The cap of a valve's air actuator has to be held on a plastic housing, and released for overhauls. From the housing's thread start as zero, in mm:

- Housing thread M88 x 2, from 0 to 26.
- Cap flange on top: radius 42.8, upper face at 32, edge rounded 0.6. Above it the cap's collar has radius 40.9 at most, up to 38.5.

The load is 4,400 N upward at full pressure. Springs under the cap are compressed by 27 mm, at 41.6 N per mm; when the thread lets go, they must be almost slack, so that nothing flies off. There are acid fumes, and strap wrenches are used. Keep within 120 across. Yearly need: 5,000.

The ring must hold 4,400 N and then let go gently. A thread over the housing's full length does both: it releases after about 25.5 mm of rise, when 1.5 mm of spring travel, about 60 N, is left.

PVDF stands fumes and is stiff. The ring is injection moulded on an unscrewing core and parted at its lower edge. Twelve notches, 1 mm deep, in that edge hold it while the core turns out.

It is 96 mm across, 4 mm outside the thread, and 36.5 mm high. Direct pull in that wall is about 4,400 / 1,070 = 4 MPa. Bending under the lip is the higher stress, estimated at 18 MPa against about 50 MPa yield. For that reason the thread ends at 26.5, well short of the lip at 32, where the wall is thicker. The lip is 4.5 mm thick and clears the cap's collar by at least 0.15 mm.

The part in build123d (millimetres):

```python
"""Ring. Its thread ends well under the lip, where the wall is thicker and bends most."""

from math import radians, tan
from build123d import *

CORE_DRAFT = tan(radians(0.6))
HEAD_R = 44
HEAD_THREAD_TOP = 106
HEAD_TOP = 108.5
RING_R, RING_Z, RING_H, RING_EDGE = 48, 80, 36.5, 0.8
COLLAR_R = 40.8
FLANGE_R = 42.8
FLANGE_T = 3.5
FLANGE_EDGE = 0.6
RING_NOTCHES, RING_NOTCH = 12, (4, 4, 1)
RING_THREAD, RING_LIP = HEAD_THREAD_TOP + 0.5 - RING_Z, HEAD_TOP + FLANGE_T - RING_Z


def section(*corners, plane=Plane.XZ):
    """A closed outline through (radius, height) corners; a third number rounds that corner."""
    with BuildSketch(plane) as sketch:
        Polygon(*[corner[:2] for corner in corners], align=None)
        for u, v, radius in (corner for corner in corners if len(corner) == 3):
            fillet(sketch.vertices().sort_by_distance((u, v, 0))[0], radius)
    return sketch.sketch


with BuildPart() as ring:
    revolve(section((HEAD_R + 0.5, 0), (RING_R, 0, RING_EDGE), (RING_R - RING_H * CORE_DRAFT, RING_H, 2.5),
                    (COLLAR_R + 0.35, RING_H, 0.5), (COLLAR_R + 0.25, RING_LIP), (FLANGE_R + 0.15, RING_LIP, FLANGE_EDGE + 0.2),
                    (FLANGE_R + 0.2, RING_THREAD + 0.6), (HEAD_R, RING_THREAD), (HEAD_R, 0.5)))
    # Notches in its underside hold it while the mould's core unscrews
    with PolarLocations(HEAD_R, RING_NOTCHES):
        Box(*RING_NOTCH, align=(Align.CENTER, Align.CENTER, Align.MIN), mode=Mode.SUBTRACT)

result = ring.part
```
